Design a suspension arm for a toy truck, used both as upper and as lower arm. Datum: the pivot's axis.

- The pivot is a fixed 4.8 mm cross axle between brackets 16.2 mm apart. The arm swings 15° each side of level.
- At 40 mm it holds the wheel carrier's 5.9 mm ball, whose 3.2 mm neck leaves it outward, in line with the arm when the arm is level. The carrier steers 21° each way.
- On one side, 8 mm from the arm's mid-plane, a drive joint of 8.6 mm diameter turns beside the ball.
- At 24 mm a 5.15 mm pin carries two strut eyes, each 7.8 mm wide and 7.4 mm in diameter: one in the arm's middle, the other centred 12 mm to one side.

With the whole truck on one wheel the ball is loaded with 15 N across the arm, and a lower arm's ball is pulled outward with 19 N. The ball snaps in by hand. Eight a year.

One strut stands in the arm's middle, so the arm becomes two legs, 3.8 mm wide and 8.2 mm apart, joined by a web and a round nose. At 15.8 mm overall it has 0.2 mm at each bracket, and the second strut fits beside it. At the strut pin it bends with 15 × 16 = 240 N mm, but the legs don't share that evenly. The struts press with 15 × 40 / 24 = 25 N, on average 6 mm to one side, which is right on one leg. The pivot then holds that leg with 10 / 2 + 25 × 6 / 12 = 17.5 N, and bends it with up to 17.5 × 24 = 420 N mm. One leg's section modulus there is about 21 mm³, so that is about 20 MPa, under half of PA12's strength. PA12 printed flat will do.

The pivot hole is 5.1 mm, for 0.3 mm of play. Of the counterbored holes at 16, 24 and 32 mm, only the one at 24 mm can take the struts: the middle strut's eye would run 1 mm into the web at 16 mm, and up to 2 mm into the nose at 32 mm.

The nose is a 6 mm cup, open toward the tip, so that the neck can swing and steer, and toward the drive joint. Its lip reaches 1.15 mm past the ball's centre and overlaps the ball by 0.18 mm each side. Whether that holds 19 N outward has to be tried. The nose is shaved by 0.5 mm toward the drive joint, which would otherwise touch it.

The model, in CadQuery:

```python
"""Wishbone. Pivot along Y at the origin; two parallel legs run to a round nose. The socket in it is a cup open toward -Z and the nose's tip, with a lip that the ball snaps past."""

import math
import cadquery as cq

P = 8  # stud and hole pitch
GAP = 0.1  # every element stays this far inside its grid cell
HOLE_D = 5.1  # the system's pin hole is 4.9, but a sintered axle needs 0.3 of play in it
SINK_D = 6.2
SINK = 0.8
BEAM_W = 7.4
LEAD = 0.3  # lead-in chamfers
END_R = BEAM_W / 2
ARM_L, ARM_W, LEG_W, STRUT_AT = 40, 16, 4, 24
ARM_WEB, ARM_SHOULDER, NOSE_W, NOSE_L = (10.5, 13.3), 34.5, 8.4, 3  # the nose reaches NOSE_L past the ball
SOCKET_D = 6
SOCKET_LIP = 1.15

wide, inner, nose, tip = ARM_W / 2 - GAP, ARM_W / 2 - LEG_W + GAP, NOSE_W / 2, ARM_L + NOSE_L
mouth = math.sqrt((SOCKET_D / 2) ** 2 - SOCKET_LIP**2)
throat = [(0, mouth), (SOCKET_LIP, mouth), (SOCKET_LIP + LEAD, mouth + LEAD), (NOSE_L + GAP, mouth + 2 * LEAD)]
window = [(ARM_WEB[1], inner), (ARM_SHOULDER - 1, inner), (ARM_SHOULDER + 1, inner - 2)]
pin_holes = [(STRUT_AT + k * P, 0) for k in (-1, 0, 1)]

outline = (
    cq.Workplane("XY")
    .moveTo(-P, 0)
    .lineTo(-P, wide)
    .lineTo(ARM_SHOULDER, wide)
    .tangentArcPoint((ARM_L, nose), relative=False)
    .lineTo(tip, nose)
    .lineTo(tip, 0)
    .mirrorX()
    .extrude(END_R + GAP, both=True)
)
openings = (
    cq.Workplane("XY")
    .rect(2 * ARM_WEB[0], 2 * inner)
    .polyline([(x, -y) for x, y in window] + window[::-1])
    .close()
    .extrude(P, both=True)
)
side = (
    cq.Workplane("XZ")
    .moveTo(0, END_R)
    .lineTo(2 * ARM_L, END_R)
    .lineTo(2 * ARM_L, 0.5 - END_R)
    .lineTo(ARM_L - 5, 0.5 - END_R)  # room for the outer joint
    .lineTo(ARM_L - P, -END_R)
    .lineTo(0, -END_R)
    .threePointArc((-END_R, 0), (0, END_R))
    .close()
    .extrude(P, both=True)
)
body = outline.cut(openings).intersect(side)

# pivot and pin holes, with the counterbores and a pocket in the outer side of each leg
holes = cq.Workplane("XZ").pushPoints([(0, 0)] + pin_holes).circle(HOLE_D / 2).extrude(P, both=True)
sinks = cq.Workplane("XZ", origin=(0, SINK - wide, 0)).pushPoints(pin_holes).circle(SINK_D / 2).extrude(SINK + GAP)
pocket = (
    cq.Workplane("XZ", origin=(P, SINK - wide, 0))
    .rect(P - 1, HOLE_D)
    .extrude(SINK + GAP)
    .edges("|Y")
    .fillet(1)
)
body = body.cut(holes)
for recess in (sinks, pocket):
    body = body.cut(recess).cut(recess.mirror("XZ"))

# socket
at_ball = cq.Workplane("XY", origin=(ARM_L, 0, 0))
ball = at_ball.sphere(SOCKET_D / 2)
entry = (
    at_ball.polyline([(0, 0)] + throat + [(NOSE_L + GAP, 0)])
    .close()
    .revolve(360, (0, 0, 0), (1, 0, 0))
)
slot = (
    cq.Workplane("XY", origin=(ARM_L, 0, 0))
    .polyline([(x, -y) for x, y in throat] + throat[::-1])
    .threePointArc((-mouth, 0), (0, -mouth))
    .close()
    .extrude(-P)
)

result = body.cut(ball).cut(entry).cut(slot)
```
